The plus end of a fuel cell pack can be 300 V from the earthed, flat pressure plate behind it, and a part between them must keep 5.5 mm of solid or air between live copper and that plate while it passes on up to 54 kN at about 80 °C. Measured from the centre of the 420 x 150 mm pack and seen from the cells, the copper collector is 270 x 138 x 2.28 mm with 6 mm corners, and its 70 mm wide tab leaves over the top edge, 95 mm to the left; the cells' steel end sheet, 420 x 150, must bear evenly on the collector and on the area round it. Guide rails leave an opening of 420.6 x 150.6 mm with 7 mm corners, in which everything slides lengthwise by up to 2.8 mm as the pack swells; plan on 1,000 a year.

The part is a plain plate, 420 x 150 x 8 mm, with one recess. Glass-filled PPS insulates and does not creep noticeably at 80 °C under this load, which averages 54,000 / (420 x 150) = 0.86 MPa.

The recess is 2.28 mm deep, exactly the collector's thickness. Copper and plastic are then flush, and the end sheet bears on both; a proud collector would take the force away from the area round it. At 270.4 x 138.4 mm the recess leaves 0.2 mm of play all round. A channel of the same depth, 70.4 mm wide, lets the tab out at the top edge.

Behind the copper 5.72 mm of plastic remains, which meets the 5.5 asked for.

It is milled from plate. A moulding with a solid 8 mm wall would sink and warp, and this face has to be flat; a single shallow recess is also quick to mill at 1,000 a year.

CAD program (build123d, mm):

```python
"""Rear insulator."""

from build123d import *

CELL_W = 420
CELL_H = 150
CELL_R = 8
REAR_INSULATOR_T = 8
COLLECTOR_W, COLLECTOR_H, COLLECTOR_T, COLLECTOR_R, COLLECTOR_PLAY = 270, 138, 2.28, 6, 0.2
BUS_Y = 95
TAB_W = 70
TAB_L = 32


def cell_sheet(thickness):
    """A flat piece with the outline of a cell."""
    with BuildPart(mode=Mode.PRIVATE) as sheet:
        with BuildSketch():
            RectangleRounded(CELL_W, CELL_H, CELL_R)
        extrude(amount=thickness)
    return sheet.part


def collector_recess(hand):
    with BuildSketch(mode=Mode.PRIVATE) as recess:
        RectangleRounded(COLLECTOR_W + 2 * COLLECTOR_PLAY, COLLECTOR_H + 2 * COLLECTOR_PLAY, COLLECTOR_R)
        with Locations((hand * BUS_Y, CELL_H / 2)):
            RectangleRounded(TAB_W + 2 * COLLECTOR_PLAY, TAB_L, COLLECTOR_R)
    return recess.sketch


with BuildPart() as insulator:
    add(cell_sheet(REAR_INSULATOR_T))
    extrude(Plane.XY.offset(REAR_INSULATOR_T) * collector_recess(-1), amount=-COLLECTOR_T, mode=Mode.SUBTRACT)

result = insulator.part
```
